- Job: one of two struts that hold a drone's wings apart, with a signal lead inside.
- Ends: each stands on a step in a socket, and the steps are 365 mm apart. The sockets are bored to suit the strut, up to 31 mm, and grip 26 mm of it.
- Bolts: one M4 through each end, 14 mm from the step, both in one plane.
- Bushes: one is glued into each end, with a 1.5 mm wall and 0.12 mm for glue. Its key, 3.8 mm wide and 5.9 mm long, must sit in the strut's wall, 90° round from the bolt.
- Lead: its connector lies inside the bush with a corner 10.6 mm off the axis.
- Load: 17.5 N m of bending at one socket's mouth.
- Sun and rain.
- 120 a year.

The connector sets the diameter, not the load. A 25 × 1 mm tube leaves 11.5 − 1.62 = 9.9 mm of radius inside the bush, and the corner needs 10.6 mm. A 30 × 1 mm tube leaves 12.4 mm and still fits the sockets.

That tube has 639 mm³ of section modulus. 17.5 N m makes 27 MPa, far under what 6061-T6 bears, so the 1 mm wall is ample.

I saw it from drawn tube, 365 mm long, so that it fills the space between the two steps. Both 4.5 mm bolt holes are drilled in one jig, which keeps them in one plane. A notch 4 mm wide and 6 mm deep in each end takes the bush's key. The key places the bush along the tube and round it, so its hole meets the bolt. Both ends are alike, so the strut can't go in the wrong way up. Paint protects it outdoors.

The model, in FreeCAD:

```python
"""Strut."""

import FreeCAD as App
import Part
from FreeCAD import Vector

WING_GAP = 410
LOWER = -1
UPPER = 1
STRUT_D = 30
STRUT_WALL = 1
SOCKET_FLOOR = 14
SOCKET_BOLT = 28
BOLT_HOLE = 4.5
STRUT_NOTCH = (4, 6)
SOCKET_SEAT = {UPPER: 12, LOWER: -5}
STRUT_LENGTH = WING_GAP - SOCKET_SEAT[UPPER] + SOCKET_SEAT[LOWER] - 2 * SOCKET_FLOOR
FAR = 100


def make_tube(diameter, wall, length):
    outer = Part.makeCylinder(diameter / 2, length)
    return outer.cut(Part.makeCylinder(diameter / 2 - wall, length))


def make_notch(z):
    r = STRUT_NOTCH[0] / 2
    tip = STRUT_NOTCH[1]
    a = Vector(0, -r, z - tip + r)
    b = Vector(0, r, z - tip + r)
    c = Vector(0, r, z + tip - r)
    d = Vector(0, -r, z + tip - r)
    profile = Part.Wire([
        Part.Arc(a, Vector(0, 0, z - tip), b).toShape(),
        Part.LineSegment(b, c).toShape(),
        Part.Arc(c, Vector(0, 0, z + tip), d).toShape(),
        Part.LineSegment(d, a).toShape(),
    ])
    return Part.Face(profile).extrude(Vector(STRUT_D, 0, 0))


STRUT_BOLTS = (SOCKET_BOLT - SOCKET_FLOOR, STRUT_LENGTH - SOCKET_BOLT + SOCKET_FLOOR)

strut = make_tube(STRUT_D, STRUT_WALL, STRUT_LENGTH)
for z in STRUT_BOLTS:
    strut = strut.cut(Part.makeCylinder(BOLT_HOLE / 2, FAR, Vector(0, -FAR / 2, z), Vector(0, 1, 0)))
for z in (0, STRUT_LENGTH):  # for the bushes' keys
    strut = strut.cut(make_notch(z))

result = strut
Part.show(result)
```
